Datum: the top of the armrest's steel arm tubes, the post's vertical axis and the armrest's mid-plane. Depths are downward.
- One side of the cover that hides a telescoping wheelchair armrest; a second side closes it.
- Arm tubes, 20 x 20 mm, run 285 mm to the rear and 210 to the front. Tapping screws of 4.2 hold the cover at 255 rear and 175 front, 10 deep.
- An 8 mm hexagon shaft crosses on the post's axis, 16 deep.
- Lowered, the cover slides over a socket of 30 x 60 mm, and over a 22 mm guard tube that leaves it fore and aft on the mid-plane, up to 119 deep.
- Also when lowered, a 6 mm hook on the post's axis reaches up to 294 deep, and a tray's rim stands at 308.
- At one of the two armrests, the 28 mm hub of a brake pedal then stands 265 to the rear and 151 deep, from 8.5 to 18.5 off the mid-plane on this half's side.
- Castors swivel 265 to the rear and 335 to the front, 60 from the mid-plane. When the cover is lowered, their 150 mm wheels sweep a radius of 115 at axle height, 291 deep, which narrows to 40 at their top, 216 deep.
- A mattress lies 25 mm from the mid-plane.
- Wiped daily; 600 a year.

A large, closed, wipeable shape with its fixings inside calls for moulding, and 600 a year carries the tool. ABS with a wall of 2.5 mm suits a cover that bears no weight.

The half is 22 mm deep, which leaves 3 to the mattress, and its sides have 3 degrees of draft. It ends 0.3 short of the mid-plane, so the two halves meet in an even shadow gap. It runs from 4 to 304 deep, just above the tray's rim.

With a radius of 25 at the corner below it, the rear edge would clear the brake pedal's hub by only 0.05 mm, at 254 to the rear and 144 deep. A moulding of this size can't keep that, and the cover would land on the hub. So the corner has a radius of 21, which leaves 3.4 mm to the hub.

Everything that the cover slides over comes in from below, so the foot is open. Slots in both ends, 13 deep in this half, pass the guard tube. A notch 24 wide and 16 high passes the hook.

Two bosses reach in to the arm tubes, so the screws clamp on steel and don't bend the wall. A 10 mm hole passes the shaft. Six shallow grooves mark the face, and the inside follows them to keep the wall even. The wall near the foot is closed. A window of 66 x 14 there would serve none of the needs above, and it would pass the guard tube as the cover is lowered, so that a finger in it could be sheared.

The second side mirrors this one. Its designer is asked for the same radius of 21 at the rear, which keeps the rear edges of the two halves in line, and for a wall without a window.

The model, in CadQuery:

```python
"""Left armrest shell. Half of a cover; a shadow gap about z = 0 parts it from the other. Slots in the ends pass the guard tube, the open foot the socket.
x runs forward from the post's axis, y upward with the top of the arm tubes at y = 732, and z outward from the mid-plane."""

import math
import cadquery as cq

DECK_TUBE = (20, 20, 1.5)
WALL = 2.5
SELF_TAP_CLEAR = 4.5
SLIDER_SPAN = (428, 732)
RELEASE_Z = 716
ARM_SPAN, SHELL_Z, SHELL_NECK, SHELL_TOP, SHELL_HALF, NECK_HALF = (-315, 240), 428, 700, 730, 22, 19
ARM_SCREWS = (-255, 175)
SHELL_GROOVES = [(-232, 600, 14), (-172, 565, 14), (-62, 478, 130), (45, 450, 14), (115, 450, 14), (178, 500, 14)]  # place, foot, width
SHELL_SLOT = 13
SHELL_SLOT_TOP = 675
SHELL_SEAT = 16
SHELL_RIM = 0.3
SHELL_NOTCH = (24, 16)  # width and height; passes the hook, and is open at the foot


def add2(a, b, k=1):
    return (a[0] + k * b[0], a[1] + k * b[1])


def polar(radius, angle):
    return (radius * math.cos(math.radians(angle)), radius * math.sin(math.radians(angle)))


def heading(a, b):
    x, z = add2(b, a, -1)
    return math.degrees(math.atan2(z, x))


def outline(corners, z=0):
    """A closed wire bounded like a belt round circles (x, y, radius), anticlockwise. A negative radius is an inside corner."""
    runs = []
    for a, b in zip(corners, corners[1:] + corners[:1]):
        normal = heading(a[:2], b[:2]) - math.degrees(math.acos((a[2] - b[2]) / math.dist(a[:2], b[:2])))
        runs.append((add2(a, polar(a[2], normal)), add2(b, polar(b[2], normal)), normal))
    path = cq.Workplane("XY", origin=(0, 0, z)).moveTo(*runs[-1][1])
    for corner, before, after in zip(corners, runs[-1:] + runs[:-1], runs):
        turn = (after[2] - before[2]) % 360 if corner[2] > 0 else -((before[2] - after[2]) % 360)
        path = path.threePointArc(add2(corner, polar(corner[2], before[2] + turn / 2)), after[0]).lineTo(*after[1])
    return path.close()


def rounded(x0, x1, y0, y1, r):
    return [(x0 + r, y0 + r, r), (x1 - r, y0 + r, r), (x1 - r, y1 - r, r), (x0 + r, y1 - r, r)]


def drafted(corners, height, edge=0, draft=2):
    """A block on the outline that narrows upward, with its top edge rounded."""
    block = outline(corners).extrude(height, taper=draft)
    if edge:
        block = block.faces(">Z").edges().fillet(edge)
    return block


def inset(corners, by):
    return [(x, y, r - by) for x, y, r in corners]


def boss(x, y, low, high, d):
    """A drafted post that hangs from high to low."""
    return cq.Solid.makeCone(d / 2, d / 2 + (high - low) * math.tan(math.radians(1)), high - low, cq.Vector(x, y, low))


ARM_TUBE_Z = SLIDER_SPAN[1] - DECK_TUBE[1] / 2
# The second corner's radius keeps the rear edge clear of the brake pedal's hub
SHELL_CORNERS = [(ARM_SPAN[0] + 14, SHELL_NECK - 12, 14), (-222, 585, 21), (-175, 515, -30), (-108, SHELL_Z + 22, 22), (160, SHELL_Z + 25, 25), (ARM_SPAN[1] - 30, 505, 30), (ARM_SPAN[1] - 12, SHELL_NECK - 10, 12)]
NECK_CORNERS = rounded(ARM_SPAN[0] + 12, ARM_SPAN[1] - 4, SHELL_NECK - 25, SHELL_TOP + 20, 12)


def groove(x, foot, width, grow, floor):
    """A rib groove that widens toward the shell's face."""
    corners = rounded(x - width / 2 - grow, x + width / 2 + grow, foot - grow, SHELL_NECK - 20 + grow, 5 + grow)
    return outline(corners, floor).extrude(WALL + 0.5, taper=-30)


def shell_skin():
    skin = drafted(SHELL_CORNERS, SHELL_HALF, 8, 3).union(drafted(NECK_CORNERS, NECK_HALF, 7, 3))
    for row in SHELL_GROOVES:
        skin = skin.cut(groove(*row, 0, SHELL_HALF - WALL))
    for x in ARM_SCREWS:
        skin = skin.cut(cq.Solid.makeCone(4.5, 4.8, 6, cq.Vector(x, ARM_TUBE_Z, SHELL_SEAT)))
    return skin.cut(cq.Workplane("XY").box(2000, 2000, 2 * SHELL_RIM))


room = drafted(inset(SHELL_CORNERS, WALL), SHELL_HALF - WALL, 8 - WALL, 3).union(
    drafted(inset(NECK_CORNERS, WALL), NECK_HALF - WALL, 7 - WALL, 3)
)
for row in SHELL_GROOVES:
    room = room.cut(groove(*row, 1.5, SHELL_HALF - 2 * WALL))
for x in ARM_SCREWS:
    room = room.cut(boss(x, ARM_TUBE_Z, DECK_TUBE[0] / 2, NECK_HALF, 11))

part = (
    shell_skin()
    .cut(room)
    .cut(drafted(rounded(-400, 400, 300, SHELL_SLOT_TOP, 20), SHELL_SLOT, 8, 3))
    .cut(drafted(rounded(-40, 40, 300, SHELL_Z + 16, 8), SHELL_HALF - 2 * WALL - 0.5, 0, 3))
    .cut(drafted(rounded(-SHELL_NOTCH[0] / 2, SHELL_NOTCH[0] / 2, 300, SHELL_Z + SHELL_NOTCH[1], 5), 2 * SHELL_HALF, 0, 2))
    .cut(drafted(rounded(-400, 400, SHELL_TOP - 2, 900, 20), 2 * SHELL_HALF, 0, 2))
)
for x, y, d in [(0, RELEASE_Z, 10), *[(x, ARM_TUBE_Z, SELF_TAP_CLEAR) for x in ARM_SCREWS]]:
    part = part.cut(cq.Workplane("XY").center(x, y).circle(d / 2).extrude(2 * SHELL_HALF))

result = part
```
